Design the coloured panel that lies in the chest of a reception robot, flush with the silver torso round it. Heights are from the floor, widths from the middle.

- The torso's opening is 67.3 mm in half width at its lower edge, at 655.2 mm, with 24 mm corners, and widens to 77.3 mm at 870 mm.
- Within 52.5 mm of the middle the torso has no edge below the panel. The upper edge of a silver apron lies there instead, level at 655 mm and flush with the torso. The apron is pulled off forward together with the skirt, and fingers need a hold on that edge.
- The panel rests on a bed 2.65 mm under the torso's skin. The bed has two windows of 104 × 70 mm, at 715 and 805 mm.
- The chest bulges gently: its front is 114 mm ahead of the axle at 650 mm and 128 mm at 850 mm.
- A black visor closes the top. Its lower edge is level at 842 mm over 47 mm each side, then climbs to 868 mm at 68 mm. A gate stub may be left at the middle of that edge, from 1.2 mm behind the face.
- No load but a leaning hand.
- Indoor use; 600 a year.

The bed's depth settles the thickness: 2.5 mm of panel and 0.15 mm of glue bring the face flush. Moulded ABS follows the double curve, which bent sheet would not, and paints like the torso. It draws straight to the front.

The outline stays 0.3 mm inside the opening and 0.3 mm below the visor, an even seam that takes up moulding spread. Above the apron, which comes off with the skirt, the seam is 0.5 mm. Over the bed's windows the panel bridges 70 mm at most, and its curve stiffens it there.

In the upper edge, a pocket 12 mm wide starts 1.2 mm behind the face. It swallows the visor's gate stub, so the visor needs no hand trimming to sit close, and the lip in front hides it. At the middle of the lower edge the face is recessed by 1 mm, over 52 mm of width and 8 mm of height. This bares 1 mm of the apron's upper edge, where fingernails can catch it to pull the apron forward.

CAD program (build123d, mm):

```python
"""Chest shield."""

import functools
import math
from build123d import *

Y = Vector(0, 1, 0)
Z = Vector(0, 0, 1)
CUT = Mode.SUBTRACT
SIDES = (1, -1)  # the robot faces -y; its left is +x
FAR = 400  # beyond any cover
WALL = 3
INLAY = 2.5
GAP = 0.3
LEAN = 2
SEAM_Y = 6
GATE_ROOM, GATE_LIP = 0.8, 1.2  # a pocket behind a seam takes the vestige of the neighbour's gate; the lip hides it
BODY = [(250, 219, 234, 237, 2.6, 3.3), (300, 191, 201, 211, 2.6, 3.2), (350, 165, 174, 175, 2.6, 2.9), (400, 144, 155, 145, 2.6, 2.6),
        (450, 128, 140, 124, 2.6, 2.4), (500, 115, 129, 109, 2.6, 2.3), (550, 106, 120, 99, 2.6, 2.2), (600, 101, 115, 92, 2.6, 2.2),
        (650, 101, 114, 90, 2.6, 2.2), (700, 106, 117, 91, 2.6, 2.2), (750, 113, 120, 94, 2.6, 2.2), (800, 120, 123, 98, 2.6, 2.2),
        (850, 125, 128, 101, 2.6, 2.2), (900, 128, 134, 103, 2.6, 2.2), (950, 128, 136, 104, 2.6, 2.2), (1000, 127, 136, 104, 2.6, 2.2)]
SHIELD_EDGE = [(67, 655.5, 24), (77, 870, 0), (77, 1000, 0)]
VISOR_EDGE = [(47, 842, 14), (68, 868, 6), (77, 869, 0), (77, 1000, 0)]
SHIELD_SLOT = (52, 8)


def mirrored(half):
    """A whole outline from its right half."""
    return [*half, *[(-u, v, r) for u, v, r in reversed(half)]]


def polar(r, angles, u=0, v=0):
    return [(u + r * math.cos(math.radians(a)), v + r * math.sin(math.radians(a))) for a in angles]


def front(y):
    """Sketch plane x, z at y; it faces forward."""
    return Plane.XZ.offset(-y)


def outline(plane, corners, grow=0.0):
    """A face from corners (u, v, radius), moved outward by grow."""
    points = [Vector(u, v) for u, v, _ in corners]
    hand = math.copysign(1, sum(a.cross(b).Z for a, b in zip(points, points[1:] + points[:1])))
    turns = []
    for k, p in enumerate(points):
        a, b = (p - points[k - 1]).normalized(), (points[(k + 1) % len(points)] - p).normalized()
        p += (a + b).cross(Z) * (hand * grow / (1 + a.dot(b)))
        half = math.radians(a.get_angle(b)) / 2
        r = corners[k][2] and max(corners[k][2] + grow * hand * math.copysign(1, a.cross(b).Z), 0.5)
        turns.append([p - a * r * math.tan(half), p + (b - a).normalized() * r * (1 / math.cos(half) - 1), p + b * r * math.tan(half)] if r else [p])
    edges = []
    for turn, following in zip(turns, turns[1:] + turns[:1]):
        if len(turn) > 1:
            edges.append(Edge.make_three_point_arc(*turn))
        if (following[0] - turn[-1]).length > 1e-6:
            edges.append(Edge.make_line(turn[-1], following[0]))
    return plane * Face(Wire(edges))


def oblong(w, h, r=0, u=0, v=0):
    return [(u + a * w / 2, v + b * h / 2, r) for a, b in ((1, -1), (1, 1), (-1, 1), (-1, -1))]


def prism(plane, corners, depth, grow=0.0):
    return Solid.extrude(outline(plane, corners, grow), plane.z_dir * depth)


def drafted(plane, corners, depth, angle, grow=0.0):
    """A prism that widens by its draft angle away from the plane."""
    more = abs(depth) * math.tan(math.radians(angle))
    return Solid.make_loft([outline(plane, corners, grow).outer_wire(), outline(plane.offset(depth), corners, grow + more).outer_wire()], True)


def arc_points(plan, z, way, lean=0.0, slope=0.0, mid=SEAM_Y):
    """Half of a rounded-square section, from +x round the front (way -1) or the back (1) to -x."""
    depth, n = (plan[1] + mid, plan[3]) if way < 0 else (plan[2] - mid, plan[4])
    points = []
    for c, s in polar(1, [k * 180 / 16 for k in range(17)]):
        r = (abs(c) ** n + abs(s) ** n) ** (-1 / n)
        y = mid + way * depth * r * s
        points.append(Vector((plan[0] - depth * math.tan(math.radians(lean)) * r * s) * r * c, y, z + slope * y))
    return points


@functools.cache
def hull(way, inset=0.0):
    """The front (-1) or rear (1) half of the body, inset from the torso's skin; it reaches a little past the seam."""
    wires, mid = [], SEAM_Y - way * (2 + inset / 4)
    for k, row in enumerate(BODY):
        below, above = BODY[max(k - 1, 0)], BODY[min(k + 1, len(BODY) - 1)]
        plan = [row[i] - inset * math.hypot(1, (above[i] - below[i]) / (above[0] - below[0])) for i in (1, 2, 3)]
        points = arc_points((*plan, *row[4:]), row[0], way, LEAN, mid=mid)
        ends = [Vector(-math.tan(math.radians(LEAN)), way * s, 0) * abs(points[8].Y - mid) * (math.pi / 16) for s in SIDES]
        wires.append(Wire([Edge.make_spline(points, ends, parameters=list(range(17)), scale=False), Edge.make_line(points[-1], points[0])]))
    return Solid.make_loft(wires)


def on_skin(body, start, way):
    """Where a line from outside meets a body, and the outward normal there."""
    point, normal = min(body.find_intersection_points(Axis(start, way)), key=lambda hit: (hit[0] - Vector(start)).length)
    return point, normal * -math.copysign(1, normal.dot(way))


def shield_room(grow=0.0):
    return prism(front(0), mirrored(SHIELD_EDGE), FAR, grow)


def visor_gate_room(grow=0.0):
    """A pocket in the shield's upper edge, behind its face"""
    y = on_skin(hull(-1), (0, -FAR, VISOR_EDGE[0][1]), Y)[0].Y + GATE_LIP - grow
    return drafted(front(y), oblong(12, 2 * GATE_ROOM, 0, 0, VISOR_EDGE[0][1]), -WALL, 5, grow)


with BuildPart() as shield:
    add(hull(-1) & shield_room())
    add(hull(-1, INLAY), mode=CUT)
    add(prism(front(0), mirrored(VISOR_EDGE), FAR, GAP), mode=CUT)
    add(visor_gate_room(), mode=CUT)
    add(prism(front(0), oblong(SHIELD_SLOT[0], 2 * SHIELD_SLOT[1], 2, 0, SHIELD_EDGE[0][1]), FAR) - hull(-1, 1), mode=CUT)  # finger recess

result = shield.part
```
